The exchangeable tool of a switch pusher links its sliding arm to a pad on the switch, and passes 8 N of push or pull, 13 N at worst. Its socket in the arm is entered from the arm's outer face and is 8.2 mm deep; from the middle of the socket's front wall it is 8.8 mm wide for 1.9 mm, 4 mm wide for the next 1.9 mm, then 8.8 mm wide again to the open end at 5.7 mm. These are its sizes at the face; its walls draw in by 0.5° with depth. The last part has notches 0.46 mm deep in both sides, at depth 6.3 to 7.9. The tool holds a pin of 1.2 × 10 mm, with a 1.29 mm knurl over its middle 4 mm, across the arm at 7.55 mm and depth 1.85. The pad's two loops on that pin are 6.4 mm apart inside, need 0.35 mm of float each way, and its plate is 1.6 mm from the pin's axis, or 1.5 mm under push, when the pin has taken up its 0.1 mm of play in the loops. Users change the tool by hand, indoors; 200,000 a year.

The socket's shape already locks the tool along the push, so the root is an H that fills it with 0.1 mm of play. What remains is to stop it sliding back out of the face.

For that, the ends of the rear bar are slit free as two prongs, 1.1 mm thick, each with a barb that snaps into a notch. A prong bends up to 0.36 mm over about 5.8 mm, as the socket narrows with its draft: a strain of 1.5 × 1.1 × 0.36 / 5.8² = 1.8 %, which PA6 takes repeatedly. The barb's heel slopes at 65°, so a firm pull releases it.

The knuckle round the pin has a radius of 1.45 mm, which clears the pad's plate by 0.15 mm, and still by 0.05 mm under push. It is 5.7 mm wide and so leaves the 0.7 mm of float. The knurl bites into its bore and holds the pin.

The part is injection moulded; a 2 mm core hole, 6 mm deep, thins the middle of the root.

The model, in CadQuery:

```python
"""Finger. The rocker tool: an H-shaped root with a knuckle for the pad's pin. 
The origin is the middle of the arm's front edge, on its outer face: x points out of the socket and y along the arm,
and the socket's front wall is at y = 16.9.
"""

import math

import cadquery as cq

DRAFT = 0.5  # degrees, on the deep walls of the mouldings
PLAY = 0.2  # here an overlap: of the knuckle with the root, and of the slit's cut past the rear bar
LEAD_IN = 0.3
ARM_LENGTH = 22.6
ROOT_Y = 16.9
ROOT_BAR = 1.9
ROOT_WIDTH = 8.8
ROOT_NECK = 4.0
ROOT_DEPTH = 8.2
ROOT_PLAY = 0.1
PRONG = (1.0, 0.8)  # thickness less ROOT_PLAY, and root under the outer face: the rear bar's ends are slit free as springs
PRONG_BARB = (-6.35, -6.58, -7.0, -7.9)  # its heel, crest and toe along x: a 65 degree heel holds 13 N, and lets go for a change of tool
PRONG_REACH = 0.3  # past the socket's side
DIMPLE = (2.2, 0.2)  # diameter and depth
ROOT_CORE = (2.0, 6.0)  # diameter and depth
KNUCKLE_R = 1.45
KNUCKLE_WIDTH = 5.7
KNUCKLE_DIMPLE = (1.2, 0.15)  # diameter and depth
KNUCKLE_DIMPLE_AT = (23.5, -1.0)
PIN_AT = (-1.85, 24.45)
PIN_D = 1.2


def root_section(end, play):
    """The H that joins a tool to the arm, on the arm's outer face."""
    wide, neck = ROOT_WIDTH / 2 - play, ROOT_NECK / 2 - play
    lip = (ROOT_Y + ROOT_BAR - play, ROOT_Y + 2 * ROOT_BAR + play)
    side = [(ROOT_Y + play, wide), (lip[0], wide), (lip[0], neck), (lip[1], neck), (lip[1], wide), (end, wide)]
    return side + [(y, -z) for y, z in reversed(side)]


inset = ROOT_DEPTH * math.tan(math.radians(DRAFT))  # of the root's inner end, by the draft
finger = (
    cq.Workplane("YZ")
    .polyline(root_section(ARM_LENGTH, ROOT_PLAY))
    .close()
    .workplane(offset=-ROOT_DEPTH)
    .polyline(root_section(ARM_LENGTH - inset, ROOT_PLAY + inset))
    .close()
    .loft()
    .faces("<X")
    .edges()
    .chamfer(LEAD_IN)
)

bar, wide, crest = ROOT_Y + 2 * ROOT_BAR + ROOT_PLAY, ROOT_WIDTH / 2 - 2 * ROOT_PLAY, ROOT_WIDTH / 2 + PRONG_REACH
neck = ROOT_NECK / 2 - ROOT_PLAY
slit = wide - PRONG[0] - neck
for side in (-1, 1):
    # slit, round at the prong's root
    gap = (
        cq.Workplane("XZ", origin=(0, bar - ROOT_PLAY, 0))
        .center(-PRONG[1] - ROOT_DEPTH / 2, side * (neck + slit / 2))
        .slot2D(ROOT_DEPTH, slit)
        .extrude(bar - ARM_LENGTH - PLAY - ROOT_PLAY)
    )
    barb = (
        cq.Workplane("XZ", origin=(0, bar + ROOT_PLAY, 0))
        .polyline([(x, side * z) for x, z in zip(PRONG_BARB, (wide, crest, crest, wide))])
        .close()
        .extrude(-(ARM_LENGTH - bar - 2 * ROOT_PLAY))
    )
    finger = finger.cut(gap).union(barb)

knuckle = (
    cq.Workplane("XY", origin=(*PIN_AT, 0))
    .moveTo(-KNUCKLE_R, 0)
    .threePointArc((0, KNUCKLE_R), (KNUCKLE_R, 0))
    .vLine(-(PIN_AT[1] - ARM_LENGTH + PLAY))
    .hLine(-2 * KNUCKLE_R)
    .close()
    .moveTo(0, 0)
    .circle(PIN_D / 2)
    .extrude(KNUCKLE_WIDTH / 2, both=True)
)
finger = finger.union(knuckle)

root_middle = (ROOT_Y + ARM_LENGTH) / 2
for at, (d, depth) in (
    ((0, root_middle, 0), DIMPLE),
    ((-ROOT_DEPTH, root_middle, 0), ROOT_CORE),
    ((PIN_AT[0] + KNUCKLE_R, *KNUCKLE_DIMPLE_AT), KNUCKLE_DIMPLE),
):
    finger = finger.cut(cq.Workplane("YZ", origin=at).circle(d / 2).extrude(depth, both=True))

result = finger
```
